We need one small pivot for six places in a robot vacuum cleaner: 1.2 million a year. It stands on a plastic post, 9 mm across, with a central pilot for a 2.6 mm thread-forming screw (head 4.9 mm). Take the post's top as z 0. A recess there, 5.65 mm across, locates the pivot.

| Place | Recess depth | What moves on it |
|---|---|---|
| Bumper, 2 | 0.8 | ABS plate 2.9 thick, slot 6.0 wide, slides 4 mm |
| Bumper arms, 2 | 0.8 | acetal arm 3.0 thick, hole 5.8, turns 6° |
| Wheel suspension, 2 | 1.0 | ABS wall 2.5 thick, hole 5.8, turns 25° |

The moving piece must stay free when the screw is tight, and must not lift off. The suspension is the worst case, with about 15 N sideways in use, and 75 N at a standstill when someone leans on the robot. Household dust gets in, and nobody will oil it.

Dry sliding against ABS, in dust, points to acetal. The bumper arms are acetal too, and that pair wears faster and can squeak. But an arm's 6° on a radius of 2.8 mm is only 0.3 mm of sliding each way, so they can share the sleeve. At this number it is injection moulded, parted under the flange.

The body is 5.6 mm across, an easy fit in the recess, with a 0.3 mm chamfer to find it. It is 4 mm long below the flange. In a 0.8 mm recess that leaves 3.2 mm for the 3.0 mm arm, and in the 1.0 mm recess 3.0 mm for the 2.5 mm wall. The screw clamps the sleeve to the post, and never the moving piece.

The flange is 9 mm across and 1.2 thick. It overlaps the 6 mm slot by 1.5 mm on each side, and carries the screw's head. The bore is 2.9 mm, clear of the thread.

Pressure at the suspension is at most 75 N / (5.6 × 2.5 mm) = 5.4 MPa, which is light for acetal at a standstill.

The part in OpenSCAD (millimetres):

```openscad
// Sleeve. z 0 is the post's top where the recess is 0.8 deep; in the suspension's 1.0 recess the post's top is at z 0.2.

$fn = 96;

CLEAR = 2.9;
SLEEVE_D = 5.6;
SLEEVE_L = 3.2;
SLEEVE_FLANGE = 1.2;
// a sleeve is sunk into a post, whose top carries what slides or turns on it
SLEEVE_POST = 9;
SLEEVE_SINK = 0.8;

rotate_extrude()
    polygon([
        [CLEAR / 2, -SLEEVE_SINK],
        [SLEEVE_D / 2 - 0.3, -SLEEVE_SINK],
        [SLEEVE_D / 2, 0.3 - SLEEVE_SINK],
        [SLEEVE_D / 2, SLEEVE_L],
        [SLEEVE_POST / 2, SLEEVE_L],
        [SLEEVE_POST / 2, SLEEVE_L + SLEEVE_FLANGE],
        [CLEAR / 2, SLEEVE_L + SLEEVE_FLANGE]
    ]);
```
